A full kettle is lifted and poured by this part, which must stay comfortable to hold at the boil. Datum is the kettle's axis and standing plane. A steel lug, 10 mm wide and 12 mm high, has its face 61.4 mm out and 106 mm up; its M4 thread points outward and 13.5° upward. Round it sits a level collar with a 21 mm bore, its axis 105 mm up, ending 64.5 mm out. The wall's radius is 65.5 mm at the foot, 57 mm at 85 mm up and 53 mm at the lug, and fingers need 20 mm. The kettle swivels over a control knob whose top is 15.5 mm up, 95 to 120 mm out. Nothing may reach beyond 140 mm. Two silicone plugs, 5 mm long, one for a 10 mm hole and one for a 12 mm hole, close the part's openings. With the grip held level, the load is 25 N, hanging at the kettle's axis. 100,000 a year.

Heat rules out most thermoplastics, so I mould it in phenolic. The grip is about 21 mm thick and leans in toward the top, roughly following the vessel, with 28 mm of finger room at the narrowest. Its lower end is cut to clear the control knob by 1.5 mm.

An arm joins it to the lug. The spigot, 20.6 mm across, enters the collar, and a slot 10.3 mm wide keys on the lug so that the handle cannot turn. One M4 screw from behind pulls it home. The load makes 25 N × 61 mm = 1.5 N m, or about 250 N in the screw over half the lug's height. The screw's head lies in a 10 mm well.

A 12 mm core, 86 mm deep, hollows the grip, which would otherwise be slow to cure. The mould parts in the plane of symmetry. Core and screw are square to each other, and slides draw them and the slot. Shallow hollows on the flanks give the fingers a hold.

The part in CadQuery (millimetres):

```python
"""Handle."""

import math
import cadquery as cq

HANDLE_Z = 105
COLLAR_D = 22
COLLAR_X = 64.5
GRIP = [(115.2, 17.5, -6, 22, 22), (112.5, 27.5, -13, 21.5, 21.5), (109.7, 37.5, -15, 21, 21), (107, 47.5, -15.5, 21, 21), (104.2, 57.5, -15.5, 21, 21),
        (101.4, 67.5, -15.5, 21, 21), (98.7, 77.5, -15.5, 21, 21.5), (96, 87.5, -13.5, 21, 22.5), (93.7, 97.5, -8, 21, 24),
        (93.5, 107.5, 4, 21.5, 24.5), (95.6, 117.5, 14, 21.5, 23), (98.8, 127.1, 17.5, 21, 21)]
ARM = [(COLLAR_X, HANDLE_Z, 90, 23, 23), (72, 105.3, 90, 21.8, 21.8), (80, 105.5, 90, 21.3, 21), (92, 105.5, 90, 21.5, 19)]
HOLLOWS = [(3, 60), (5, 85), (7, 50)]  # shallow hollows on both flanks: row of GRIP, degrees from the back
HOLLOW_R, HOLLOW_DEPTH, CROWN_R = 45, 0.5, 100
SPIGOT_D, SPIGOT_L = 20.6, 6
CORE_D, CORE_L, CORE_LEAN = 12, 86, -13.5  # the grip's core
SEAT_AT, PLUG_AT, WELL_D, PLUG_L = 28.5, 42.5, 10, 5  # along the screw, from the bracket
BRACKET = (61.4, 106)
BRACKET_W = 10
M4_HOLE = 4.5
DRAFT = 1


def polar(r, angle):
    return r * math.cos(math.radians(angle)), r * math.sin(math.radians(angle))


def turned(outline):
    """A solid of revolution from (radius, height) corners."""
    return cq.Workplane("XZ").polyline(outline).close().revolve(360, (0, 0, 0), (0, 1, 0))


def tapered(d, z0, z1, draft=0.5):
    """A boss or core pin: d across at z0, and narrower by its draft at z1."""
    return turned([(0, z0), (d / 2, z0), (d / 2 - abs(z1 - z0) * math.tan(math.radians(draft)), z1), (0, z1)])


def across(x, z, lean, along=0):
    """The plane square to a limb that leans from Z towards X, moved along the limb."""
    s, c = math.sin(math.radians(lean)), math.cos(math.radians(lean))
    return cq.Plane(origin=(x + along * s, 0, z + along * c), xDir=(c, 0, -s), normal=(s, 0, c))


def placed(plane, solid):
    return solid.val().moved(plane.location)


def branch(rows, ends=()):
    """A limb through rows. ends: (0 or -1, edge radius) for each end that is crowned, which gives it draft."""
    sections = [cq.Workplane(across(x, z, lean)).ellipse(width / 2, depth / 2).val() for x, z, lean, width, depth in rows]
    solid = cq.Workplane(obj=cq.Solid.makeLoft(sections))
    for end, edge in ends:
        x, z, lean, width, _ = rows[end]
        ball = cq.Workplane("XY").sphere(CROWN_R).rotate((0, 0, 0), (0, 1, 0), 90).translate((0, 0, -CROWN_R - 0.05))
        crown = cq.Workplane("XY").cylinder(3, width).cut(ball)
        solid = solid.cut(placed(across(x, z, lean if end else lean + 180), crown))
        solid = solid.faces("%SPHERE").faces(cq.selectors.NearestToPointSelector((x, 0, z))).edges().fillet(edge)
    return solid


def screw_axis(along=0, turn=0):
    """The handle's screw lies square to the grip's core, so that both are drawn by slides."""
    plane = across(*BRACKET, 90 + CORE_LEAN, along)
    return cq.Plane(origin=plane.origin, xDir=plane.xDir, normal=plane.zDir * -1) if turn else plane


def grip_end():
    return across(*GRIP[0][:2], CORE_LEAN, 1)


def handle_cores(out=10):
    """The rooms that slides form: the grip's core, the screw's well and hole, and the slot that keys it on the bracket."""
    def pin(r, deep):
        return turned([(0, -out), (r, -out), (r, 0), (r - 0.05, PLUG_L), (r - 0.55, PLUG_L), (r - 0.5 - deep / 100, deep), (0, deep)])  # a step stops the plug

    well = pin(WELL_D / 2, PLUG_AT - SEAT_AT).union(tapered(M4_HOLE + 0.3, PLUG_AT - SEAT_AT, PLUG_AT))
    slot = cq.Workplane(screw_axis(turn=180)).rect(COLLAR_D + 3, BRACKET_W + 0.3).extrude(SPIGOT_L + out, taper=-DRAFT)
    return placed(grip_end(), pin(CORE_D / 2, CORE_L)), placed(screw_axis(PLUG_AT, turn=180), well), slot.val()


handle = branch(GRIP, ends=[(0, 2), (-1, 2)]).union(branch(ARM))
crotch = cq.Vertex.makeVertex(ARM[2][0] + 4, 0, HANDLE_Z + COLLAR_D / 2)
handle = handle.newObject([min(handle.edges().vals(), key=lambda e: e.distance(crotch))]).fillet(4)
for row, angle in HOLLOWS:
    x, z, lean, width, depth = GRIP[row]
    centres = [polar((width + depth) / 4 + HOLLOW_R - HOLLOW_DEPTH, s * angle) for s in (-1, 1)]
    handle = handle.cut(cq.Workplane(across(x, z, lean)).pushPoints(centres).sphere(HOLLOW_R, combine=False))
spigot = turned([(0, 0), (SPIGOT_D / 2, 0), (SPIGOT_D / 2 - 0.1, SPIGOT_L - 0.5), (0, SPIGOT_L)])
handle = handle.union(placed(across(COLLAR_X, HANDLE_Z, -90), spigot))
for core in handle_cores():
    handle = handle.cut(core)

result = handle
```
